- Closes the back of a machine's electrical case and carries its connections. It must come off for service.
- Datum: x from the centre plane, z up from the bench.
- The opening runs from x = -308.5 to 308.5 and from z = 25 to 173.5. Tapped M4 holes in the frame lie at x = ±304.5, z = 46 and 154.
- Mains inlet: opening 28 x 32 mm, two M3 screws 40 mm apart, fitted from outside.
- Air regulator on a bracket outside: two M4 screws 56 mm apart.
- Fan inside: 60 mm square, M4 screws on a 50 mm square; fingers must stay out.
- Also a 16 mm socket, a 16 mm air union, a 22 mm buzzer and an M4 earth stud beside the inlet.
- Mains and air should lie well apart.
- Dry room; 200 a year.

A flat plate is enough, since the frame behind it holds both ends: 1.5 mm DC01, laser-cut and powder coated. At 616.5 by 148 mm it drops into the opening with 0.25 mm at each side and 0.5 mm at the top. Four 4.5 mm holes take its screws.

All units sit on one line at z = 105. The mains inlet is at x = 255 with the earth stud's hole near it, at x = 282, z = 65. Regulator and air union are on the other side, at x = -170 and -115.

Inlet and regulator are screwed on from outside, where nobody can hold a nut behind once the panel is on. Their holes are therefore 4.2 and 5.4 mm, for clinch nuts. Nuts and earth stud are pressed in before the coat. Their threads are masked for it, and so is a 12 mm spot round the stud on the inside: the earth tag must lie on bare steel, or the panel may not be safely earthed.

The fan blows through eight slots 4 mm high, too narrow for a finger. Their lengths of 30 to 56 mm follow the fan's circle and give about 1,430 mm² of open area.

The model, in CadQuery:

```python
"""Rear panel."""

import cadquery as cq

CLEARANCE = {3: 3.4, 4: 4.5, 5: 5.5, 6: 6.6, 8: 9}  # ISO 273 medium
SHEET = 1.5
PLATE = 8
BASE_W = 620
BASE_D = 725
BASE_Z = 25
DECK_Z = 175
SEAM = 0.5
INNER_X = BASE_W / 2 - SHEET
UNDER_DECK = DECK_Z - SHEET
BUTTON_D = 22
PANEL_PLAY = 0.3
PAD_Z = (36, 164)
REAR_Z, INLET_X, FAN_X, SOCKET_X, BUZZER_X, REGULATOR_X, BULKHEAD_X = 105, 255, 160, -265, -225, -170, -115
FAN_HOLES, INLET_HOLES, REGULATOR_HOLES, EARTH_AT = 50, 40, 56, (282, BASE_D - SHEET, 65)


def span(size, middle=0):
    return middle - size / 2, middle + size / 2


def corners(along, across, middle=(0, 0)):
    return [(x, y) for x in span(along, middle[0]) for y in span(across, middle[1])]


def mid(ends):
    return (ends[0] + ends[1]) / 2


REAR_SCREWS = [(side * (INNER_X - PLATE / 2), z) for side in (-1, 1) for z in (PAD_Z[0] + 10, PAD_Z[1] - 10)]
FAN_SCREWS = corners(FAN_HOLES, FAN_HOLES, (FAN_X, REAR_Z))
INLET_SCREWS = [(x, REAR_Z) for x in span(INLET_HOLES, INLET_X)]
REGULATOR_SCREWS = [(x, REAR_Z) for x in span(REGULATOR_HOLES, REGULATOR_X)]
CLINCH = {3: (4.2, 6.3, 1.5), 4: (5.4, 7.9, 2)}  # self-clinching nuts: hole, body, height

height = (BASE_Z, UNDER_DECK - SEAM)
panel = (
    cq.Workplane("XZ", origin=(0, BASE_D, 0))
    .moveTo(0, mid(height))
    .rect(2 * INNER_X - SEAM, height[1] - height[0])
    .extrude(SHEET)
    .edges("|Y")
    .fillet(2)
)
for x, d in ((SOCKET_X, 16), (BUZZER_X, BUTTON_D), (BULKHEAD_X, 16)):
    panel = panel.pushPoints([(x, REAR_Z)]).circle((d + PANEL_PLAY) / 2).cutThruAll()
panel = (
    panel.pushPoints([(INLET_X, REAR_Z)])
    .rect(28, 32)  # IEC 60320 C14 with fuse drawer
    .cutThruAll()
    .pushPoints([(EARTH_AT[0], EARTH_AT[2])])
    .circle(2)
    .cutThruAll()
)
for row, length in enumerate((30, 44, 52, 56, 56, 52, 44, 30)):  # fan grille
    panel = panel.pushPoints([(FAN_X, REAR_Z + 6.5 * (row - 3.5))]).slot2D(length, 4).cutThruAll()
panel = (
    panel.pushPoints(REAR_SCREWS + FAN_SCREWS)
    .circle(CLEARANCE[4] / 2)
    .cutThruAll()
    .pushPoints(INLET_SCREWS)
    .circle(CLINCH[3][0] / 2)
    .cutThruAll()
    .pushPoints(REGULATOR_SCREWS)
    .circle(CLINCH[4][0] / 2)
    .cutThruAll()
)

result = panel
```
